- 2,000 a year, one for each wall-mounted electrical enclosure, which must reach IP65.
- It seals the lid to the base's rim. The lid seats hard on the rim, held by only four screws at x = ±307, y = ±207 mm from the box's middle, so it bows a little between them.
- Groove in the rim: 4 mm wide, 5 mm deep. Its middle line runs at x = ±313.5 and y = ±213.5, and cuts each corner straight from (278, 213.5) to (313.5, 178).
- Above and below, the line steps in to y = ±203.5 for |x| under 33, and is back out at |x| = 43. Bends have 6 mm radius.
- A tongue on the lid follows the same line, 2 mm wide at its root and 1.6 mm high.
- -25 to +40 °C; the lid is opened for every fuse change.

Four screws have to close about 2 m of seal, so softness comes first. Foam of 25 to 50 kPa at 25% squeeze, over a 4 mm width, asks for 200 to 400 N in all, or 50 to 100 N a screw. It rises further as the tongue sinks in.

I mould the bead in polyurethane foam as a seamless loop along the groove's line and glue it in, so that it stays put when the lid comes off. It fills the groove and stands 1.5 mm above the rim, 6.5 mm deep in all. The tongue adds 1.6 mm, so the squeeze is 3.1 mm, or 48%, beside the screws. I start that high because the bowed lid takes some of it away midway along the sides; what is left there needs a water test.

The upper edges are rounded to 1.8 mm, which leaves a narrow crown under the tongue.

The part in build123d (millimetres):

```python
"""Lid gasket. Bead of soft polyurethane foam, 25 to 50 kPa at 25%. It is moulded and glued in, not foamed in place"""

from build123d import *

DRAFT = 0.5
WIDTH = 640
HEIGHT = 440
SEAL_INSET, SEAL_CORNER = 6.5, 42
SEAL_PIER_HALF, SEAL_PIER_STEP = 33, 10
SEAL_R = 6
SEAL_W = 4
SEAL_DEPTH = 5
SEAL_PROUD = 1.5
ORIGIN = [(0, 0)]


def poly(points, r=0, at=ORIGIN):
    clockwise = sum((b[0] - a[0]) * (b[1] + a[1]) for a, b in zip(points, [*points[1:], points[0]])) > 0
    with BuildSketch() as sketch:
        with Locations(*at):
            Polygon(*(points[::-1] if clockwise else points), align=None)
        if r:
            fillet(sketch.vertices(), r)
    return sketch.sketch


def with_mirror(points):
    """The right half of an outline, followed by its left half."""
    return [*points, *((-x, y) for x, y in reversed(points) if x)]


def pad(sketch, start, end, draft=DRAFT, plane=Plane.XY, mode=Mode.ADD, r=0):
    """Extrudes a sketch between two heights over a plane. It narrows toward the end by its draft, and r rounds the end's edges."""
    solids = extrude(sketch, amount=abs(end - start), mode=Mode.PRIVATE).solids()
    if draft:
        solids = [solid.draft(solid.faces().sort_by(Axis.Z)[1:-1], Plane.XY, draft) for solid in solids]
    if r:
        solids = [solid.fillet(r, solid.faces().sort_by(Axis.Z)[-1].edges()) for solid in solids]
    prism = Part(list(solids))
    if end < start:
        prism = mirror(prism, Plane.XY, mode=Mode.PRIVATE)
    return add(plane.offset(start) * prism, mode=mode)


def seal_outline(grow):
    """All inside the lid seal's middle line, grown outward. The line passes inside the four lid screws, and steps in midway along the long sides."""
    x, y = WIDTH / 2 - SEAL_INSET, HEIGHT / 2 - SEAL_INSET
    upper = [(SEAL_PIER_HALF, y - SEAL_PIER_STEP), (SEAL_PIER_HALF + SEAL_PIER_STEP, y), (WIDTH / 2 - SEAL_CORNER, y), (x, HEIGHT / 2 - SEAL_CORNER)]
    with BuildSketch() as sketch:
        add(poly(with_mirror([*upper, *((a, -b) for a, b in reversed(upper))]), SEAL_R))
        offset(amount=grow)
    return sketch.sketch


def seal_band(width):
    return seal_outline(width / 2) - seal_outline(-width / 2)


with BuildPart() as gasket:
    pad(seal_band(SEAL_W), -SEAL_DEPTH, SEAL_PROUD, 0, r=SEAL_W / 2 - 0.2)

result = gasket.part
```
